The steel lid of a laboratory bath is lifted by hand, also when the liquid under it is at 200 °C. It needs something to hold.

- Weight to lift: lid and centring plate, 0.55 kg together. An 8 kg flask may be set on top.
- Room for four fingers of a bare hand between the grip and the lid.
- The grip must stay much cooler than the lid, and the part must not soften on it.
- It stands on the flat top of the lid. Two M4 × 8 screws come up from below, 94 mm apart, through 2.4 mm of sheet.
- Splashes of water, glycol and silicone oil; wiped often.
- 2,000 a year, one on each bath.

Heat rules out a metal grip and most thermoplastics. Phenolic conducts poorly and, as a thermoset, does not melt. It is compression-moulded round two brass M4 inserts, because threads in the brittle phenolic itself would chip. The grip's temperature and strength over a 200 °C bath have to be tested.

The shape is a bridge 128 mm long, 15 mm wide and 48 mm high. Its opening is 100 mm wide at the lid and 40 mm high. The bar above it is 8 mm thick. A flask's 78 N at mid-span gives 78 × 114 / 4 = 2,220 N·mm, or about 18 MPa in the bar.

The four fingers of a large hand are about 20 mm thick and 85 mm across. The opening narrows to 93 mm under the bar, so they fit, with 40 − 20 = 20 mm between them and the lid. Screws 94 mm apart would leave only 80 mm at the lid and 73 mm under the bar, 12 mm too narrow; and in an opening 19 mm high the fingers would touch the hot lid and be burnt. The screws therefore stand 114 mm apart, not the brief's 94 mm. The designer of the lid and centring plate is asked to move the two holes in each 10 mm outwards, to 114 mm apart.

Each foot is 14 mm long with its insert in the middle, so at least 4.3 mm of phenolic surrounds the brass. The screws reach 5.6 mm into the 8 mm inserts.

The finger opening is open at the bottom and its sides lean 5°. With 1° of draft outside, a plain two-part mould releases the piece. The top edges are rounded to 3.5 mm for the hand.

The part in FreeCAD (millimetres):

```python
"""Handle."""

import math

import FreeCAD as App
import Part
from FreeCAD import Vector

BOTH = (-1, 1)
HANDLE_L, HANDLE_W, HANDLE_H, HANDLE_SPAN = 128, 15, 48, 114  # four bare fingers clear the hot lid
DRAFT = 1


def rounded_rectangle(width, length, radius, z):
    x, y = width / 2, length / 2
    cx, cy = x - radius, y - radius
    k = radius * math.sqrt(0.5)
    return Part.Wire([
        Part.LineSegment(Vector(x, -cy, z), Vector(x, cy, z)).toShape(),
        Part.Arc(Vector(x, cy, z), Vector(cx + k, cy + k, z), Vector(cx, y, z)).toShape(),
        Part.LineSegment(Vector(cx, y, z), Vector(-cx, y, z)).toShape(),
        Part.Arc(Vector(-cx, y, z), Vector(-cx - k, cy + k, z), Vector(-x, cy, z)).toShape(),
        Part.LineSegment(Vector(-x, cy, z), Vector(-x, -cy, z)).toShape(),
        Part.Arc(Vector(-x, -cy, z), Vector(-cx - k, -cy - k, z), Vector(-cx, -y, z)).toShape(),
        Part.LineSegment(Vector(-cx, -y, z), Vector(cx, -y, z)).toShape(),
        Part.Arc(Vector(cx, -y, z), Vector(cx + k, -cy - k, z), Vector(x, -cy, z)).toShape(),
    ])


def finger_room():
    height = HANDLE_H - 8
    bottom = (2 * HANDLE_SPAN - HANDLE_L) / 2
    top = bottom - height / math.tan(math.radians(85))
    x = -(HANDLE_W + 20)
    arch = Part.makePolygon([
        Vector(x, -bottom, 0),
        Vector(x, bottom, 0),
        Vector(x, top, height),
        Vector(x, -top, height),
        Vector(x, -bottom, 0),
    ])
    room = Part.Face(arch).extrude(Vector(2 * (HANDLE_W + 20), 0, 0))
    corners = [e for e in room.Edges
               if e.CenterOfMass.z > height - 0.01 and e.BoundBox.XLength > 1]
    return room.makeFillet(7, corners)


inset = HANDLE_H * math.tan(math.radians(DRAFT))
p = Part.makeLoft([
    rounded_rectangle(HANDLE_W, HANDLE_L, 4.5, 0),
    rounded_rectangle(HANDLE_W - 2 * inset, HANDLE_L - 2 * inset, 4.5 - inset, HANDLE_H),
], True, True)
p = p.makeFillet(3.5, [e for e in p.Edges if e.CenterOfMass.z > HANDLE_H - 0.01])
p = p.cut(finger_room())
for s in BOTH:
    p = p.cut(Part.makeCylinder(5 / 2, 8, Vector(0, s * HANDLE_SPAN / 2, 0)))

result = p.removeSplitter()
Part.show(result)
```
